- Turning table under the ram of a hand press.
- Datum: the table's pivot axis, underside z = 0.
- The ram, 19 mm square with 0.5 mm edges, comes down 28 mm in front of the pivot and must also be able to pass through.
- Below lies a flat iron seat, with a fork 41 mm wide, open to the front, ending 9.5 mm before the pivot.
- A 6 mm dowel on the pivot axis stands 10 mm above the seat; it turns in the seat and is fixed in the table.
- Behind, the frame leaves a radius of 58 mm.
- Shafts of 10 to 30 mm hang through under the ram, supported to within 5 mm on both sides. Flat work needs solid face.
- Load 8.9 kN, on work over an opening or on solid face.
- 4,000 a year.

Four slots of 13, 19, 27 and 35 mm cover the shafts. The worst gap is 4.4 mm, beside a shaft just too big for the 19 or the 27 mm slot. Each ends in a half circle centred 28 mm from the pivot, under the ram. The 35 mm slot passes the ram's corners with 4.27 mm to spare. The 27 mm slot has only 0.27 mm on paper, less than a sand casting can vary, so don't count on it to let the ram through.

The land between the two widest slots hangs on a neck 8.6 mm wide and spans the fork. Grey iron could snap there, so the table is ductile iron, 15 mm thick. With a corner of that land off the fork, I still expect up to 0.05 mm of set at full load.

The disc is 108 mm across, sand cast with its slots. It parts at half height with 3° draft, and both faces are milled. The dowel's hole is reamed to 5.985 mm for a press fit and stays blind, so the face is unbroken.

The part in CadQuery (millimetres):

```python
"""Anvil."""

from math import radians, tan
import cadquery as cq

ANVIL_STOCK = 2
DRILL_POINT, REAM_STOCK, REAM_SHORT = 140, 0.2, 1
ANVIL_X, ANVIL_D, ANVIL_T, ANVIL_DRAFT = 28, 108, 15, 3
SLOTS = (19, 13, 35, 27)  # widths: rear, far, front, near
PIN_SEAT_D = 5.985
PIN_SEAT_DEPTH = 10.5


def point(d):
    """Length of a drill's point."""
    return d / 2 / tan(radians(DRILL_POINT / 2))


def drilled(d, depth):
    """A blind hole down from z = 0."""
    return (
        cq.Workplane("XZ")
        .polyline([(0, 0), (0, -depth - point(d)), (d / 2, -depth), (d / 2, 0)])
        .close()
        .revolve(360, (0, 0), (0, 1))
    )


def pilot(d):
    """The stock drill that goes before a reamer."""
    return round(d - REAM_STOCK, 1)


def reamed(d, depth):
    """A blind reamed hole down from z = 0."""
    hole = cq.Workplane("XY").circle(d / 2).extrude(-depth)
    return hole.union(drilled(pilot(d), depth + REAM_SHORT))


def anvil_casting(stock=ANVIL_STOCK):
    """Parted at half height. Each slot ends round the place where the ram comes down."""
    outline = cq.Sketch().circle(ANVIL_D / 2)
    for i, width in enumerate(SLOTS):
        turn = cq.Location((0, 0, 0), (0, 0, 1), 90 * i)
        place = turn * cq.Location((ANVIL_X + ANVIL_D / 2, 0, 0))
        outline = outline.push([place]).slot(ANVIL_D, width, mode="s").reset()
    return (
        cq.Workplane("XY", origin=(0, 0, ANVIL_T / 2))
        .placeSketch(outline)
        .extrude(ANVIL_T / 2 + stock, taper=ANVIL_DRAFT)
        .mirror("XY", (0, 0, ANVIL_T / 2), union=True)
    )


faced = anvil_casting(stock=0)
pin_seat = reamed(PIN_SEAT_D, PIN_SEAT_DEPTH).rotate((0, 0, 0), (1, 0, 0), 180)

result = faced.cut(pin_seat)
```
